Between the copper and the iron of a servo motor's stator there has to be insulation in each of 12 slots. This part lines one slot before the coils are wound.
- Slot: between two teeth 30° apart, each 5.6 mm wide. Measured from the motor's axis along each tooth, the slot runs from 23.5 mm, under the tooth's tip, to 34.5 mm. The floor is square to each tooth, so it has a shallow bend in the middle. Corners have a 0.6 mm radius.
- Mouth: 2.5 mm wide; a 1.5 mm winding needle passes through. Each tip overhangs its tooth by 2.2 mm.
- Stack: 100 mm long.
- 325 V supply, winding at about 130 °C, potted in resin afterwards.
- A wedge closes the slot later and must overlap the liner.
- 48,000 a year.

Every tenth of a millimetre here is taken from the copper, so the liner is 0.25 mm polyester film, of a grade for class F because the winding reaches 130 °C. A moulded liner would need a thicker wall.

The film comes from a reel slit to the liner's length, is creased cold five times and cut off, so there is no die for its outline. Two creases lie under the tips, two at the floor's corners and one in the middle of the floor.

It is 104 mm long and stands 2 mm out at each end of the stack, which lengthens the creepage path from coil to iron. Its lips turn in 2.4 mm under the tips. That is 0.2 mm past the iron's edge, so no finished turn lies against the iron's bare edge, and about 2.1 mm stays open for the needle. The lips also give the wedge something to lap.

The model, in CadQuery:

```python
"""Slot liner."""

import math
import cadquery as cq

SHEET_T = 0.5
SHEETS = 200
CORE_L = SHEETS * SHEET_T
TEETH = 12
TOOTH_W = 5.6
TIP_R, YOKE_R, SLOT_FILLET = 23.5, 34.5, 0.6  # along a tooth: under its tip, and at its root
TOOTH_PITCH = 360 / TEETH
LINER_T, LINER_LIP, LINER_OUT = 0.25, 2.4, 2  # its lips run 0.2 past the teeth's tips, and it stands out of the stack at both ends, for creepage
LINER_L = CORE_L + 2 * LINER_OUT


def tan(degrees):
    return math.tan(math.radians(degrees))


def polar(r, degrees):
    return r * math.cos(math.radians(degrees)), r * math.sin(math.radians(degrees))


def at_points(points):
    return lambda edge: any(math.dist((edge.Center().x, edge.Center().y), p) < 0.01 for p in points)


def beside_tooth(across, along):
    """A point of the slot that lies on +Y, given across and along the tooth on its +X side."""
    c, s = polar(1, TOOTH_PITCH / 2)
    return along * s - across * c, along * c + across * s


def both_sides(half):
    """An outline from its +X half, whose last point lies on the Y axis."""
    return half + [(-x, y) for x, y in reversed(half[:-1])]


def slot_wall(inset, lip):
    """From under a tooth's tip to the middle of the slot's floor."""
    flank, tip, floor = TOOTH_W / 2 + inset, TIP_R + inset, YOKE_R - inset
    return [beside_tooth(TOOTH_W / 2 + lip, tip), beside_tooth(flank, tip), beside_tooth(flank, floor), beside_tooth(floor * tan(TOOTH_PITCH / 2), floor)]


outside, inside = both_sides(slot_wall(0, LINER_LIP)), both_sides(slot_wall(LINER_T, LINER_LIP))
liner = (
    cq.Workplane("XY")
    .polyline(outside + inside[::-1])
    .close()
    .extrude(LINER_L)
    .edges("|Z")
    .filter(at_points(outside[1:-1]))
    .fillet(SLOT_FILLET)
    .edges("|Z")
    .filter(at_points(inside[1:-1]))
    .fillet(SLOT_FILLET - LINER_T)
)

result = liner
```
